This is the housing of an angle valve between a deposition chamber and its pump. It is kept at 150 °C, under vacuum, with reactive vapours passing.

Depths count down from the inlet face, a KF25 flange on top. A poppet 36 mm across and 6 thick seals upward at depth 54, with an O-ring of about 27 to 33 mm, and opens 8 mm downward. The pump tube, 25 × 22 mm, leaves to the rear at depth 74. Above the seat, at depth 32, three tubes of 20 × 16 mm join: front, rear and right.

A bonnet closes the bottom at depth 100. It has a 39.9 mm spigot, a 43 × 2 mm O-ring in its face, and four M4 screws on a 57 mm circle at 45° to the tubes. All tubes are joined vacuum tight. A heating tape is wound round the outside, and an M4 earth screw is needed near the bottom. Forty a year.

Nearly all of this is round about one axis, so I turn it from 316L bar and drill the branches. It is electropolished once the tubes are welded in.

The bore is 22 mm down to depth 54, then opens to 40 mm. The step between is the seat, flat and wide enough for the O-ring, and the 40 mm bore also centres the bonnet's spigot. Round the open poppet a 2 mm gap remains, 239 mm² against 380 mm² in the inlet bore. That costs some pumping, but a wider bore would need a larger bonnet.

Outside, the body is only 36 mm across round the side tubes and 50 mm from the seat down. The slim neck leaves room for tape between the side tubes. Each branch has a flat spot face, a little over the tube's diameter, so the tube seats squarely for its weld.

The bottom flange is 66 mm across and 8 mm thick, tapped right through for the M4 screws. One side is cut flat for the earth wire.

The model, in FreeCAD:

```python
"""Stop valve body. Angle valve with a KF25 inlet on top; vent, gauge and relief valve join it above the seat."""

import math
import FreeCAD as App
import Part
from FreeCAD import Vector

X, Y, Z = Vector(1, 0, 0), Vector(0, 1, 0), Vector(0, 0, 1)
PITCH = {2.5: 0.45, 3: 0.5, 4: 0.7, 5: 0.8, 6: 1, 8: 1.25}
DRILL_POINT = 118
KF25 = (40, 26.2, 25, 22)
KF16 = (30, 17.2, 20, 16)
STUB_PLAY = 0.1
SIDE_DOWN = 32
SIDE_SEAT = 14.5
SEAT_DOWN, PUMP_DOWN, PUMP_SEAT, VALVE_LONG = 54, 74, 21.2, 100
VALVE_D, VALVE_BORE, VALVE_FLANGE, VALVE_BOLTS = 50, 40, 66, 57
VALVE_NECK = 36
VALVE_SHOULDER = 14
VALVE_FOOT = 8
VALVE_BOND = (32, 4.5)


def circle_of(count, radius, start=0):
    turns = [math.radians(start + 360 * k / count) for k in range(count)]
    return [(radius * math.cos(a), radius * math.sin(a)) for a in turns]


def at_z(z, places):
    return [Vector(x, y, z) for x, y in places]


def outline(*points):
    """A polygon in the XZ plane; a third number rounds that square corner."""
    corners = [Vector(p[0], 0, p[1]) for p in points]
    ends, arcs = [], []
    for k, corner in enumerate(corners):
        if len(points[k]) == 3:
            radius = points[k][2]
            before = (corners[k - 1] - corner).normalize() * radius
            after = (corners[(k + 1) % len(corners)] - corner).normalize() * radius
            middle = corner + (before + after) * (1 - math.sqrt(0.5))
            ends.append((corner + before, corner + after))
            arcs.append(Part.Arc(corner + before, middle, corner + after).toShape())
        else:
            ends.append((corner, corner))
            arcs.append(None)
    edges = []
    for k, arc in enumerate(arcs):
        edges.append(Part.LineSegment(ends[k - 1][1], ends[k][0]).toShape())
        if arc:
            edges.append(arc)
    return Part.Face(Part.Wire(edges))


def turned(*profile):
    """Revolves a profile of (diameter, z) about z."""
    return outline(*[(d / 2, *rest) for d, *rest in profile]).revolve(Vector(0, 0, 0), Z, 360)


def drill(points, way, d, depth):
    return [Part.makeCylinder(d / 2, depth, p, way) for p in points]


def blind(points, way, d, depth):
    """Holes that end in the drill's point."""
    tip = d / 2 / math.tan(math.radians(DRILL_POINT / 2))
    return drill(points, way, d, depth) + [Part.makeCone(d / 2, 0, tip, p + way * depth, way) for p in points]


def tap(points, way, size, depth):
    """Blind tapped holes, drilled three pitches deeper."""
    return drill(points, way, size, depth) + blind(points, way, size - PITCH[size], depth + 3 * PITCH[size])


SIDE_WAYS = [Y, Y * -1, X]  # vent, gauge and relief ports
BONNET_SCREWS = circle_of(4, VALVE_BOLTS / 2, 45)
VALVE_WAIST = [(VALVE_NECK, 8 - SEAT_DOWN), (VALVE_D - 2, 6 - SEAT_DOWN), (VALVE_D, 5 - SEAT_DOWN)]


def kf_flange(size, long):
    """A KF flange with its face at z = 0 and its tube below."""
    outside, recess, tube, bore = size
    back = 3 + (outside - tube) / 2 * math.tan(math.radians(15))
    return turned((recess, 0), (outside, 0), (outside, -3), (tube, -back), (tube, -long), (bore, -long), (bore, -2.5), (recess, -2.5))


def branch(centre, way, size, seat):
    """An opening in a round wall, spot faced for the tube that is welded into it."""
    _, _, tube, bore = size
    return drill([centre], way, bore, seat) + drill([centre + way * seat], way, tube + STUB_PLAY, tube)


flange = VALVE_FOOT - VALVE_LONG
body = kf_flange(KF25, VALVE_SHOULDER).fuse(
    turned((KF25[3], -VALVE_SHOULDER), (VALVE_NECK - 2, -VALVE_SHOULDER), (VALVE_NECK, -VALVE_SHOULDER - 1), *VALVE_WAIST,
           (VALVE_D, flange, 0.8), (VALVE_FLANGE - 1, flange), (VALVE_FLANGE, flange - 0.5), (VALVE_FLANGE, 0.5 - VALVE_LONG),
           (VALVE_FLANGE - 1, -VALVE_LONG), (VALVE_BORE + 1, -VALVE_LONG), (VALVE_BORE, 0.5 - VALVE_LONG),
           (VALVE_BORE, -SEAT_DOWN, 0.8), (KF25[3] + 1, -SEAT_DOWN), (KF25[3], 0.5 - SEAT_DOWN))).removeSplitter()

cuts = branch(Vector(0, 0, -PUMP_DOWN), Y, KF25, PUMP_SEAT)
for way in SIDE_WAYS:
    cuts += branch(Vector(0, 0, -SIDE_DOWN), way, KF16, SIDE_SEAT)
cuts += drill(at_z(-VALVE_LONG, BONNET_SCREWS), Z, 4, flange + VALVE_LONG)  # tapped M4
cuts.append(Part.makeBox(VALVE_FLANGE - VALVE_BOND[0], 30, VALVE_FOOT,
                         Vector(VALVE_BOND[0], -15, -VALVE_LONG)))  # flat for the earth wire's ring
cuts += tap([Vector(VALVE_BOND[0], 0, VALVE_BOND[1] - VALVE_LONG)], X * -1, 4, 6.5)
for tool in cuts:
    body = body.cut(tool)

result = body.removeSplitter()
Part.show(result)
```
